The lever of a farm jack ends in a plain steel tube, 33.7 mm in outside diameter and cut square, and this part covers its end for the user's hand. He pushes across it with about 400 N, and pulls along it when he lifts the jack by the lever. It has to stay on without tools or glue, keep water out of the tube's end, and give a hold in wet gloves. It stays outdoors in sun, rain and frost all year. 20,000 are needed annually.

Holding on without glue means the part must squeeze the tube. A rubber sleeve with a 32.7 mm bore is stretched 1 mm over the 33.7 mm tube. Its outer end is closed by a 4 mm floor, which keeps water out and sets how far the sleeve goes on.

EPDM stands sun, ozone and frost. Mineral oil swells it, so oily gloves are a weak point that I accept for the sake of weathering.

The sleeve is 92 mm long, enough for one hand, and 37.5 mm across. A lip of 39.5 mm at the open end stiffens the mouth. Forty flutes, 0.5 mm deep, give grip in the wet. They run lengthwise, along the mould's pull, and out through the closed end. A plain band is left next to the lip. The wall is about 2.4 mm all round, so it cures evenly.

The model, in FreeCAD:

```python
"""Grip."""

import FreeCAD as App
import Part
from FreeCAD import Vector
import math

GRIP_BORE = 32.7
GRIP_END = 4
GRIP_D, GRIP_L, GRIP_LIP, GRIP_BAND, GRIP_RIBS, FLUTE_R, FLUTE_DEPTH = 37.5, 92, (39.5, 2.5), 13, 40, 0.9, 0.5

r, bore, lip, floor = GRIP_D / 2, GRIP_BORE / 2, GRIP_LIP[0] / 2, GRIP_L - GRIP_END


def circles(shape):
    return [e for e in shape.Edges if isinstance(e.Curve, Part.Circle)]


profile = [(bore, 0), (lip, 0), (lip, GRIP_LIP[1]), (r, GRIP_LIP[1] + 1), (r, GRIP_L), (0, GRIP_L), (0, floor), (bore, floor)]
wire = Part.makePolygon([Vector(x, 0, z) for x, z in profile + profile[:1]])
grip = Part.Face(wire).revolve(Vector(0, 0, 0), Vector(0, 0, 1), 360)

grip = grip.makeFillet(
    1, [e for e in circles(grip) if e.Curve.Radius > (bore + r) / 2 and e.Curve.Center.z < GRIP_BAND]
)
grip = grip.makeFillet(
    0.5, [e for e in circles(grip) if abs(e.Curve.Center.z) < 1e-6 and abs(e.Curve.Radius - bore) < 1e-6]
)
grip = grip.makeFillet(4, [e for e in circles(grip) if abs(e.Curve.Center.z - GRIP_L) < 1e-6])

flutes = []
for i in range(GRIP_RIBS):
    a = math.radians((180 + 360 * i) / GRIP_RIBS)
    d = r + FLUTE_R - FLUTE_DEPTH
    flutes.append(Part.makeCylinder(FLUTE_R, GRIP_L, Vector(d * math.cos(a), d * math.sin(a), GRIP_BAND)))

result = grip.cut(flutes)
Part.show(result)
```
